- Shields a laser scanner that sticks out of the side of a delivery robot. It is the widest point of the robot, so door frames and trolleys hit it first.
- Datum: the outer face of the side panel, on the axis of a 54 mm hole.
- The scanner is 50 mm across and reaches 52 mm out. It scans a plane 33 mm out, parallel to the panel, and must see at least 260 degrees: up, down and ahead. The view to the rear may be blocked.
- The 2 mm panel has four 4.5 mm holes on a 76 mm circle: ahead, behind, above and below. Fasteners are reached from inside only.
- The panel ends 62 mm above the axis and 64 mm below it. 49 mm behind the axis it bends inwards by 28.5 degrees.
- It may stand out 75 mm at most.
- Knocks of up to 100 N at the outer end.
- 40 a year, visible, indoors.

A knock must go into the panel and never into the scanner. That calls for a closed drum with a window, which has an undercut all round. Printed PA12 makes it in one piece without tools.

The drum is 92 mm across with 4 mm walls and an end 4 mm thick. It stands 64 mm out, so the scanner has 8 mm of air at its end and 17 mm around it. In the foot, whose bore is 54 mm like the panel's hole, it has 2 mm around it.

The window is 23 mm wide, centred on the scan plane, and cuts through everything except the rear. The wall left there hides about 92 degrees, so the scanner keeps about 268. This strut alone carries the outer end, so its strength under 100 N is to be tested. The window's rounded ends widen it towards both roots.

The foot flares to 100 mm and is solid for 14 mm. At the rear its rim reaches 2 mm past the flat of the panel, which leaves a gap of up to 0.5 mm over the bend; the screws, 38 mm from the axis, still pull it onto the flat. Tapping screws from inside bite into 3.1 mm holes, 12.5 mm deep, and nothing shows outside. Bevelled edges help it glance off a door frame.

The part in FreeCAD (millimetres):

```python
"""Laser guard."""

import math

import FreeCAD as App
import Part
from FreeCAD import Vector

PILOT = 3.1  # for 3.9 tapping screws in printed nylon
CREASE_Y = 195
BAY_PLAN = (-330, (-268, CREASE_Y), -198, 248, 199, (296.5, CREASE_Y), 341)
BAY_Y = BAY_PLAN[3]
POD_D = 92
POD_ROOT = 100
POD_END = 312
POD_WINDOW = (270, 293)
POD_WINDOW_BACK = 32
POD_PCD = 76


def circle(d, count):
    turns = [math.radians(k * 360 / count) for k in range(count)]
    return [(d / 2 * math.cos(a), d / 2 * math.sin(a)) for a in turns]


def rods(points, d, z0, z1):
    return [Part.makeCylinder(d / 2, z1 - z0, Vector(x, y, z0)) for x, y in points]


def turned(points):
    """Revolves an outline of (diameter, z) about z."""
    corners = [Vector(d / 2, 0, z) for d, z in points]
    face = Part.Face(Part.makePolygon(corners + corners[:1]))
    return face.revolve(Vector(0, 0, 0), Vector(0, 0, 1), 360)


high, (low, top) = POD_END - BAY_Y, [y - BAY_Y for y in POD_WINDOW]
pod = turned([(54, 0), (POD_ROOT, 0), (POD_ROOT, 1.5), (POD_D + 2, 5), (POD_D, 10), (POD_D, high - 8), (POD_D - 3, high - 3), (POD_D - 12, high), (0, high), (0, high - 4), (POD_D - 14, high - 4), (POD_D - 8, high - 10), (POD_D - 8, 14), (54, 14)])

# the scanner looks out up, down and ahead
r = (top - low) / 2
mid = (low + top) / 2
x1 = POD_WINDOW_BACK
x0 = x1 - (POD_D + 8)
a = Vector(x0 + r, -POD_D, low)
b = Vector(x1 - r, -POD_D, low)
c = Vector(x1 - r, -POD_D, top)
d = Vector(x0 + r, -POD_D, top)
slot = Part.Wire([
    Part.LineSegment(a, b).toShape(),
    Part.Arc(b, Vector(x1, -POD_D, mid), c).toShape(),
    Part.LineSegment(c, d).toShape(),
    Part.Arc(d, Vector(x0, -POD_D, mid), a).toShape(),
])
window = Part.Face(slot).extrude(Vector(0, 2 * POD_D, 0))

result = pod.cut(window)
for rod in rods(circle(POD_PCD, 4), PILOT, 0, 12.5):
    result = result.cut(rod)

Part.show(result)
```
